One handle serves two stations on a switch box, and a fitter moves it by undoing a single screw. This foot joins the handle's arm to whichever station is in use. Distances are from the station's flat front plate and the hub's axis.
- The plate carries two M5 hexagon heads, 12 left and right of the axis, 8 across flats and 3.5 high. They stop at any angle when tightened.
- An M6 screw runs through on the axis into the hub behind.
- The arm is a steel plate 38 wide, its back 31.8 from the front plate. It stays joined to this part for good.
- The front plate is flat up to 18 above the axis, where it curves outward.
- Torque: a 150 N yank at 161 mm, or 24 N m, in both directions. The screw's grip alone must not have to carry it.
- Indoor use; 2,000 a year.

The two M5 heads are present at both stations, so they can carry the torque and the M6 screw only holds the handle on. Each head sees 24 N m / 24 mm = 1,000 N.

The boss is a plain block, 38 x 16 x 31.8 mm, sawn from S235 bar and drilled. S235 welds readily to the arm, and the pair is zinc plated after welding.

Two round sockets of 9.5 mm fit over the heads. An 8 mm hexagon measures 9.24 across its corners, so it enters at whatever angle it was tightened. The sockets are 5 mm deep against heads of 3.5, so the block seats on the plate and not on the heads.

At 16 mm high the block leaves 3.25 mm of wall above and below each socket and ends 10 mm short of the plate's curve. The screw passes through a 6.6 mm hole.

The part in CadQuery (millimetres):

```python
"""Handle boss. Its sockets fit over the two bolt heads of either station, which carry the torque.
z counts outward from the box's wall; the front plate's face, where the block seats, is at z = 7.2."""

import cadquery as cq

STRAP = 2.5
PLATE = 3
CLEAR = {4: 4.5, 5: 5.5, 6: 6.6}  # clearance holes
HUB_FLANGE = 1.5
HUB_SCREWS = 24
PLAY = 0.2
POINTER_Z = PLAY + HUB_FLANGE
BRACKET_Z = POINTER_Z + STRAP
HANDLE_W = 38
HANDLE_OUT = 42
BOSS_W, SOCKET_D, SOCKET_DEEP = 16, 9.5, 5

boss = (
    cq.Workplane("XY", origin=(0, 0, BRACKET_Z + PLATE))
    .box(HANDLE_W, BOSS_W, HANDLE_OUT - BRACKET_Z - 2 * PLATE, centered=(True, True, False))
    .faces(">Z")
    .workplane()
    .hole(CLEAR[6])
)

socket = (
    cq.Workplane("XZ")
    .polyline([
        (0, 0),
        (SOCKET_D / 2, 0),
        (SOCKET_D / 2, SOCKET_DEEP),
        (0, SOCKET_DEEP + 0.3 * SOCKET_D),  # the drill's point
    ])
    .close()
    .revolve(360, (0, 0), (0, 1))
)
for x in (-HUB_SCREWS / 2, HUB_SCREWS / 2):
    boss = boss.cut(socket.translate((x, 0, BRACKET_Z + PLATE)))

result = boss
```
